- The inner half of a mains-powered electronics box; a separate lid closes it.
- Datum: floor centre; x toward the mains side, y up. Room: 400 × 240 × 100 mm.
- Held from inside by four M6 screws at x = ±150, y = -60 and 20, with a 3 mm panel behind the floor. The supply's four M3 screws come from behind through both, their heads sunk in the panel.
- Supply: 129 × 97 × 30 mm at (25, 56), 0.34 kg.
- Boards: 240 × 90 mm at (0, -52), 120 × 70 mm at (-126, 65), held clear of the floor.
- Mains side: C14 inlet, cut-out 27.5 × 47.5 mm, at y = 52; 22 mm stop button at y = -24; M16 socket at y = -62.
- Other side: USB at y = 55, M20 cable gland at y = -31.
- Two 16 mm cable holes in the floor at (±150, -86).
- All metal must be earthed. 30 a year.

Thirty boxes a year don't justify a moulding, and metal can be earthed. I laser-cut the tray from 1.5 mm 5052 aluminium, which folds well, with every opening cut in the flat.

Four bends make a floor 380 × 220 mm, two 88 mm walls and two 16 mm returns. The connectors go in the walls. Top and bottom stay open for the lid to close, which saves corner joints. The returns stiffen the walls' free edges and carry the lid's screws; they are bent before the walls.

Sheet this thin gives an M3 screw only three threads. So 4.2 mm holes take pressed-in nuts for the lid and inlet, and standoffs for the boards.

The metal stays bare, since an anodised skin would insulate the lid and fixings from earth. Two 4 mm holes take earth studs, one for the mains and one for a lead to the rest of the instrument.

The part in OpenSCAD (millimetres):

```openscad
/* Box tray. */

$fn = 96;

eps = 0.1;
SIDES = [-1, 1];
CLEARANCE_M3 = 3.4;
CLEARANCE_M6 = 6.6;
CLINCH_HOLE = 4.2;
GRID = 40;

function corners(x, y) = [for (i = SIDES, j = SIDES) [i * x, j * y]];
function moved(place, points) = [for (point = points) place + point];

BEAM_Z = 413;
BEAM_ROWS = [BEAM_Z - 1.5 * GRID, BEAM_Z + 1.5 * GRID];  // heights of the lowest and the highest slot in the beam that carries the box
BOX_W = 380;
BOX_H = 220;
BOX_D = 88;
BOX_T = 1.5;
BOX_RETURN = 16;
PANEL_SCREWS = [for (side = SIDES, z = [BEAM_ROWS[0], BEAM_ROWS[1] - GRID]) [side * 150, z - BEAM_Z]];
BOX_NUTS = corners(BOX_W / 2 - 9.5, BOX_H / 2 - 30);
SUPPLY = [25, 56];
SUPPLY_SCREWS = moved(SUPPLY, corners(39, 16.5));

// places on the side walls are [y, z]
INLET = [52, BOX_D / 2];  // C14 inlet with fuse and two-pole switch
INLET_CUT = [27.5, 47.5];
INLET_NUTS = [for (side = SIDES) INLET + [side * 20, 0]];
STOP_BUTTON = [-24, 55];
STOP_BUTTON_THREAD = 22;
DESK_STOP = [-62, 62];
DESK_STOP_THREAD = 16;
EARTH = [135, 90];  // on the floor, so [x, y]
EARTH_THREAD = 4;
BOND_STUD = [-75, 20];
STANDOFF_H = 8;
BOARD_T = 1.6;

CONTROL_BOARD = [-126, 65];
CONTROL_BOARD_HOLES = corners(45, 30);
MOTOR_BOARD = [0, -52];
MOTOR_BOARD_HOLES = [for (x = [-115, 0, 115], side = SIDES) [x, 40 * side]];
USB_Y = -10;
USB_CUT = [14, 13];  // round a USB-B socket
USB_PORT = [CONTROL_BOARD[1] + USB_Y, STANDOFF_H + BOARD_T + 5.5];
STANDOFFS = concat(moved(CONTROL_BOARD, CONTROL_BOARD_HOLES), moved(MOTOR_BOARD, MOTOR_BOARD_HOLES));
PORT_X = 150;  // the floor's two cable holes, to either side of the middle
SNAP_HOLE = 16;
FLOOR_PORTS = [for (side = SIDES) [-side * PORT_X, -86]];
GLAND = [-31, 48];
GLAND_THREAD = 20;
PANEL_PLAY = 0.3;

module rounded(size, r) {
    offset(r = r) square([size[0] - 2 * r, size[1] - 2 * r], center = true);
}

// The folded sheet, seen from its open bottom end.
module profile() {
    t = BOX_T;
    opening = BOX_W - 2 * BOX_RETURN;
    difference() {
        translate([0, BOX_D / 2]) rounded([BOX_W, BOX_D], 2 * t);
        translate([0, BOX_D / 2]) rounded([BOX_W - 2 * t, BOX_D - 2 * t], t);
        translate([-opening / 2, BOX_D - 2 * t]) square([opening, 3 * t]);
    }
}

// Cuts a flat shape through one thickness of sheet, upwards from z = 0.
module cut() {
    translate([0, 0, -eps]) linear_extrude(BOX_T + 2 * eps) children();
}

// Round holes through the sheet.
module bore(d, places = [[0, 0]]) {
    for (place = places) translate(place) cut() circle(d = d);
}

// Puts a cutter in the left (-1) or right (1) wall.
module wall(side, place) {
    translate([side > 0 ? BOX_W / 2 - BOX_T : -BOX_W / 2, place[0], place[1]])
        rotate([90, 0, 90]) children();
}

difference() {
    rotate([90, 0, 0]) linear_extrude(BOX_H, center = true) profile();

    wall(1, INLET) cut() rounded(INLET_CUT, 2);
    wall(-1, USB_PORT) cut() rounded(USB_CUT, 1);
    bore(SNAP_HOLE, FLOOR_PORTS);
    wall(-1, GLAND) bore(GLAND_THREAD + PANEL_PLAY);
    wall(1, STOP_BUTTON) bore(STOP_BUTTON_THREAD + PANEL_PLAY);

    translate([0, 0, BOX_D - BOX_T]) bore(CLINCH_HOLE, BOX_NUTS);
    for (place = INLET_NUTS) wall(1, place) bore(CLINCH_HOLE);
    bore(CLINCH_HOLE, STANDOFFS);

    wall(1, DESK_STOP) bore(DESK_STOP_THREAD + PANEL_PLAY);
    bore(EARTH_THREAD, [EARTH]);
    wall(-1, BOND_STUD) bore(EARTH_THREAD);

    bore(CLEARANCE_M6, PANEL_SCREWS);
    bore(CLEARANCE_M3, SUPPLY_SCREWS);
}
```
